One bearing is to serve all the steering and reverse pivots of a jet boat, eight places in each, so 400 a year.

At every pivot a stainless shoulder screw, 10 mm in diameter and 12 mm long under its 16 mm head, is screwed hard against a flat seat. An aluminium member 8 mm thick, bored 14 mm, swings on it. The member must stay 3.5 mm or more off the seat and have about 0.5 mm of end play in all.

The reverse scoop's pivot on its link's side works hardest: about 1.9 kN in use and 3.2 kN at the actuator's peak, across the screw. Movement is slow, through less than a right angle. The pivots hang in sea water and sand, and nobody will grease them.

Without grease and under sea water, a plain plastic bearing is the simple answer, and it also keeps the stainless screw's shoulder off the aluminium member. Acetal takes up little water and turns cleanly from rod.

The body is 14.06 mm outside, a press fit in the 14 mm bore, and 8 mm long like the member. Its end is tapered for entry. A flange 20 mm across and 3.5 mm thick holds the member off the seat and takes the side load. The whole length is 11.5 mm on a 12 mm shoulder, which leaves the 0.5 mm of end play. The bush ends flush with the member, so on a plain face the outer 1 mm of the screw's head would rub on the aluminium. A longer bush would lift the head clear only by using up the end play. So the designers of the steering nozzle, the reverse scoop and the links are asked for a recess round each bore on the head's side, 17 mm across and 0.5 mm deep. The head then bears on the acetal alone, 0.5 mm clear of the aluminium. The recess lies beside the bush's tapered end, so it takes nothing from the press fit.

The bore is 10.1 mm, because pressing the bush in closes it a little. Counting only the 7 mm backed by metal, without the 1 mm taper, 1.9 kN gives 1,900 / (10 × 7) = 27 MPa, and the peak 46 MPa. That is high for acetal, but the movement is slow; wear needs a test in sandy water.

CAD program (CadQuery, mm):

```python
"""Bush."""

import cadquery as cq

BUSH_D = 14
BUSH_FLANGE = 3.5
MEMBER_T = 8

BUSH_OUTSIDE = [(10, 0), (10, BUSH_FLANGE), (BUSH_D / 2 + 0.03, BUSH_FLANGE), (BUSH_D / 2 + 0.03, BUSH_FLANGE + MEMBER_T - 1), (BUSH_D / 2 - 0.3, BUSH_FLANGE + MEMBER_T)]
BUSH_INSIDE = [(5.05, 0), (5.05, BUSH_FLANGE + MEMBER_T)]

result = (
    cq.Workplane("XZ")
    .polyline(BUSH_OUTSIDE + BUSH_INSIDE[::-1])
    .close()
    .revolve(360, (0, 0, 0), (0, 1, 0))
)
```
